A thumb on this button frees a drone's wing or tail. Let go, it must lock the joint again by spring.

Datum, in mm: where the button's vertical axis crosses that of the stud it catches; z up, x the way the stud enters.

- Guide: a ⌀10.4 bore with a flat at x 4.2, from z −18.5 to 11.5, then a ⌀7.9 hole to the outside.
- The outer skin lies at z 15 to 18, depending on the place. The button must never sink below it.
- Spring: 8 outside, 0.6 wire, standing on a plate at z −18.5 and 10.5 long at rest.
- Stud: cone from ⌀2 to a ⌀6.5 head, whose rear face is at x 4.5, and a ⌀3.5 neck.
- The stud pulls with 20 N.
- Free with a press of under 2.5. Outdoors, −10 to 55 °C.
- Needed: 600 a year, three per aircraft.

Most of the button is round, so it is turned and parted off in one chucking from 6061-T6, which is light and does not rust. A milled flat, 4 from the axis, keeps it from turning in its bore.

The barrel is ⌀10 and ends at z 11.5, where the guide's shoulder stops it. Above it a ⌀7.5 stem reaches z 20. Above the highest skin that leaves 2 mm to press, and 0.2 still proud at the bottom.

The eye is ⌀7.6, drilled in a jig with its centre at z 1.8. At rest its lower edge stands at −2.0, behind the ⌀6.5 head. Pressed by 1.8 the eye is centred, and the head passes with 0.55 all round. A ⌀5 spigot guides the spring from inside and meets the plate after exactly that travel.

The model, in OpenSCAD:

```openscad
// Latch button. The lower edge of its eye stands behind the stud's head; pressed down, the eye lets the head pass.

$fn = 96;

button_d = 7.5;
barrel_d = 10;
barrel_flat = 4;
spigot_d = 5;

// from the stud's axis
button_top = 20;
barrel_top = 11.5;
barrel_bottom = -8;
button_travel = 1.8;

keeper_drop = 18.5;

spigot_end = button_travel - keeper_drop;
button_profile = [
    [button_d / 2 - 0.5, button_top],
    [button_d / 2, button_top - 0.5],
    [button_d / 2, barrel_top],
    [barrel_d / 2 - 0.4, barrel_top],
    [barrel_d / 2, barrel_top - 0.4],
    [barrel_d / 2, barrel_bottom],
    [spigot_d / 2, barrel_bottom],
    [spigot_d / 2, spigot_end]
];
latch_eye = 7.6;

eps = 0.01;

module block(x0, x1, y0, y1, z0, z1) {
    translate([x0, y0, z0])
        cube([x1 - x0, y1 - y0, z1 - z0]);
}

module button() {
    difference() {
        rotate_extrude()
            polygon(concat([[0, button_top]], button_profile, [[0, spigot_end]]));

        block(barrel_flat, barrel_d, -barrel_d, barrel_d, spigot_end - eps, button_top + eps);

        translate([0, 0, button_travel])
            rotate([0, 90, 0])
                cylinder(d = latch_eye, h = 2 * barrel_d, center = true);
    }
}

button();
```
